Function: wipe and oil the top of a slotted barrel as a carriage passes, and press a thin steel strip back into its bed.

Heights from the barrel's top face:
- The barrel's top is flat, with a bed 8.6 mm wide and 1 mm deep along its middle.
- The strip lies in the bed, 8 mm wide, its top at -0.85 mm.
- The wiper sits in a pocket of the carriage's end cover: 14.6 mm wide, 2.8 mm deep along the travel, roof at 2.8 mm. The yoke's flat end face closes the pocket on both sides of the strip's tunnel, whose mouth is 8.6 mm wide and open from the yoke's underside to above the pocket's roof.
- It must stay in touch as it wears, with no spring and no adjustment.
- Up to 2 m/s in both directions, in dust and fine chips that have got past a scraper.
- 4,000 a year.

Felt does all three jobs: it holds oil, catches fine dust and acts as its own spring. It is cut from 3 mm sheet on a steel-rule die, since the shape is a flat outline, and soaked in oil.

The outline is a block 14.4 mm wide with a tongue 8.6 mm wide, the full width of the bed, so no dirt track is left beside the strip. The shoulders wipe the barrel's top.

Contact comes from making it too tall. The upper edge stands 0.4 mm above the pocket's roof, and the lower edges reach 0.1 mm into strip and barrel. Over the tongue, 4.15 mm of felt is pressed into 3.65 mm, a squeeze of 12 %, which can make up for wear. The 3 mm thickness in a 2.8 mm pocket grips it between cover and yoke by its shoulders, 2.9 mm on each side. Between them, at the tunnel's mouth, the yoke does not back the felt, and only its own stiffness keeps it in line.

The part in build123d (millimetres):

```python
"""Strip wiper. Oiled felt, as cut; its seat squeezes it by 12 %. x = 0 is the yoke's end face, z = 0 the barrel's underside, 42 below its top face."""

from build123d import *

SQUARE = 42
BED_Z = 41
STRIP_T = 0.15
FELT_W, FELT_T, FELT_TONGUE, FELT_ROOF = 14.4, 3, 8.6, 44.8  # wipes strip and barrel, and lays the strip down
FELT_SQUEEZE = 0.4
FELT_BITE = 0.1


def outline(points, plane=Plane.XY):
    """A closed sketch through the points."""
    with BuildSketch(plane) as sketch:
        with BuildLine():
            Polyline(*points, close=True)
        make_face()
    return sketch.sketch


def both_sides(half):
    """An outline from its right half."""
    return [*half, *[(-u, v) for u, v in reversed(half) if u]]


def felt_outline():
    """A tongue for the strip's bed, and shoulders for the barrel's top."""
    tongue, shoulder = BED_Z + STRIP_T - FELT_BITE, SQUARE - FELT_BITE
    return both_sides([(FELT_TONGUE / 2, tongue), (FELT_TONGUE / 2, shoulder), (FELT_W / 2, shoulder), (FELT_W / 2, FELT_ROOF + FELT_SQUEEZE)])


with BuildPart() as felt:
    extrude(outline(felt_outline(), Plane.YZ), FELT_T, dir=(1, 0, 0))

result = felt.part
```
